In a robot's lift, a rod ties two cast-iron levers together on each side, and each rod end needs a journal on the lever's outer face: 4,000 a year. The lever's boss is 32 mm thick and 40 mm across. The rod's eye is 15 mm thick with a dry bush of 20 mm bore, and its middle runs 14 mm outside the lever's face. It swings 44° under at most 5 kN, and must come off for service. A proximity switch with a range of 4 mm faces the journal's end, 29 mm from the lever's face, and has to see it. The chassis's side plate stands 30 mm from the lever's face; shafts, levers and rods go in and out from above as one.

The rod hangs on one side of the lever, so the journal is a cantilever and its root decides the size. At the lever's face 5 kN × 14 mm = 70 N m. A 22 mm seat there sees 67 MPa, and pressed 31 mm deep into the boss it holds that moment without a nut.

A 25 mm collar, 6 mm thick, stops the press and sets the rod's distance. The 20 mm journal is ground 0.04 mm under size for the bush, which carries 17 MPa. A circlip in a 19 mm groove keeps the rod on. To come off, the rod must slide 21 mm outward, and the side plate leaves it only 8.5 mm, so the levers are lifted out with their rods first. The end lies 27 mm from the lever, 2 mm from the switch.

I turn it from 42CrMo4, harden it for the dry bush, and grind seat and journal in one holding so that they run true to each other. That takes centres, which flat ends wouldn't give, so each end has one of 60°, 4 mm wide, with a 2 mm pilot hole that clears the grinder's point. In the journal it takes 5% of the face that the switch sees, which matters little at half the switch's range.

The model, in CadQuery:

```python
"""Stud. Pressed into a lever up to its collar; it carries a tie rod.

z = 0 is the collar's outer face, 6 mm outside the lever's face; the journal points to +z.
"""

import cadquery as cq

MEDIUM = 8
LINK_T = 15
FORK_GAP = LINK_T + 1
FORK_W = FORK_GAP + 2 * MEDIUM
STUD_SEAT = 22
STUD_COLLAR = 6
STUD_DEPTH = FORK_W - 1
PIN_D = 20
PIN_PLAY = 0.04
PIN_HEAD = 25
GROOVE_D = 19
GROOVE_W = 1.3
CENTRE = [(0, 0), (2, 0), (1, 1.73), (1, 3.4), (0, 4)]  # radii and depths of a 60 degree centre with its pilot, for grinding


def turned(profile):
    """Revolves radii and heights about z."""
    return cq.Workplane("XZ").polyline(profile).close().revolve(360, (0, 0, 0), (0, 1, 0))


def pin_end(grip, start=0, d=PIN_D, groove=(GROOVE_D, GROOVE_W)):
    """Radii and heights of a pin's journal, circlip groove and lead-in; z = 0 is the face of its head."""
    r, floor, low, high = (d - PIN_PLAY) / 2, groove[0] / 2, grip + 0.3, grip + 0.3 + groove[1]
    return [(r, start), (r, low), (floor, low), (floor, high), (r, high), (r, grip + 4), (r - 1, grip + 5), (0, grip + 5)]


PRESS = 0.05

seat, end = (STUD_SEAT + PRESS) / 2, -STUD_COLLAR - STUD_DEPTH
result = turned([(0, end), (seat - 1, end), (seat, end + 1), (seat, -STUD_COLLAR), (PIN_HEAD / 2, -STUD_COLLAR), (PIN_HEAD / 2, 0), *pin_end(FORK_GAP)])
for z, way in ((end, 1), (FORK_GAP + 5, -1)):
    result = result.cut(turned([(r, z + way * h) for r, h in CENTRE]))
```
